Needed: 240 a year, two for each welding cart. The part closes a service opening and lets in cooling air.

Seen from outside, in mm from the opening's centre:
- Opening 474 × 470, corner radius 32; the part lies flush in it.
- Pivot axis at x -200; its lugs take 14 × 28 behind the top and bottom edges.
- Bow handle with M4 threads at x 195, y -54 and 42.
- Magnetic catch behind the closing edge, from x 215 outward.
- M6 earth stud on the back at (-178, 140).
- About 300 m³/h of air must enter at no more than 3 m/s.
- No opening may admit a 12 mm finger probe.
- Workshop dust and knocks.

Air and fingers pull in opposite directions: much open area, but no large hole. A field of 13 × 13 figures at 25 mm pitch settles it. Crosses with four 7 mm holes alternate with single 10 mm holes, so no opening admits a probe thicker than 10 mm. Together they open 0.037 m², and 300 m³/h enters at 2.3 m/s.

The laser cuts such a pattern without a punch. The narrowest web, between the small holes of diagonal neighbours, is 1.5 mm, about the sheet's thickness.

The field stops 68 mm or more from each edge. That leaves plain sheet for lugs, stud, handle and catch. The sheet is DC01, 1.52 mm thick; being steel, it is what the magnetic catch holds. At 470 × 466 mm with 30 mm corners, it leaves a 2 mm gap all round for coating and hinge play.

CAD program (FreeCAD, mm):

```python
"""Door, seen from outside. y counts from the ground: the opening's centre lies at (0, 470). z = 0 is the outer face."""

import FreeCAD as App
import Part
from FreeCAD import Vector

SKIN = 1.52
CORNERS = [(-1, -1), (-1, 1), (1, -1), (1, 1)]
VENT_PITCH, VENT_CROSS, VENT_SLOT, VENT_DOT, VENT_PETAL, VENT_PETAL_AT = 25, 29, 4.4, 10, 7, 9.5
DOOR_W, DOOR_H, DOOR_R, DOOR_Z, DOOR_VENTS = 470, 466, 30, 470, (13, 13)
DOOR_HANDLE_AT, DOOR_HANDLE_SPAN = (195, 464), 96
CLEARANCE = {2.5: 2.9, 3: 3.4, 4: 4.5, 5: 5.5, 6: 6.6, 8: 9, 10: 11}


def grid(length, width, at=(0, 0)):
    return [(at[0] + i * length / 2, at[1] + j * width / 2) for i, j in CORNERS]


def holes(points, d):
    """The outlines of round holes."""
    return [Part.Wire(Part.makeCircle(d / 2, Vector(x, y, 0))) for x, y in points]


def rounded_rectangle(length, width, radius, at):
    x, y = length / 2 - radius, width / 2 - radius
    centres = [(x, y), (-x, y), (-x, -y), (x, -y)]
    arcs = [Part.makeCircle(radius, Vector(at[0] + cx, at[1] + cy, 0), Vector(0, 0, 1), 90 * i, 90 * i + 90)
            for i, (cx, cy) in enumerate(centres)]
    edges = []
    for i, arc in enumerate(arcs):
        edges += [Part.makeLine(arcs[i - 1].Vertexes[-1].Point, arc.Vertexes[0].Point), arc]
    return Part.Wire(edges)


def vent_cells(at, counts):
    """The middle of each field of a vent, and whether it is a dot."""
    columns, rows = counts
    return {(at[0] + (i - (columns - 1) / 2) * VENT_PITCH, at[1] + (j - (rows - 1) / 2) * VENT_PITCH): (i + j) % 2
            for i in range(columns) for j in range(rows)}


DOOR_CELLS = vent_cells((0, DOOR_Z), DOOR_VENTS)


def vented(blank, cells):
    """A face with the vent pattern: crosses with four petals, and dots, like a chessboard."""
    arm, half = VENT_CROSS / 2, VENT_SLOT / 2
    quarter = [Vector(half, -half, 0), Vector(arm, -0.7 * half, 0), Vector(arm, 0.7 * half, 0)]
    cross = [App.Rotation(Vector(0, 0, 1), a).multVec(p) for a in (0, 90, 180, 270) for p in quarter]
    openings = []
    for at, plain in cells.items():
        if plain:
            openings += holes([at], VENT_DOT)
        else:
            openings.append(Part.makePolygon([Vector(at[0], at[1], 0) + p for p in cross + cross[:1]]))
            openings += holes(grid(2 * VENT_PETAL_AT, 2 * VENT_PETAL_AT, at), VENT_PETAL)
    return Part.makeFace(blank + openings, "Part::FaceMakerBullseye")


DOOR_HANDLE_SCREWS = [(DOOR_HANDLE_AT[0], DOOR_HANDLE_AT[1] + i * DOOR_HANDLE_SPAN / 2) for i in (-1, 1)]


def make_door():
    blank = [rounded_rectangle(DOOR_W, DOOR_H, DOOR_R, (0, DOOR_Z))]
    blank += holes(DOOR_HANDLE_SCREWS, CLEARANCE[4])
    return vented(blank, DOOR_CELLS).extrude(Vector(0, 0, -SKIN))


result = make_door()
Part.show(result)
```
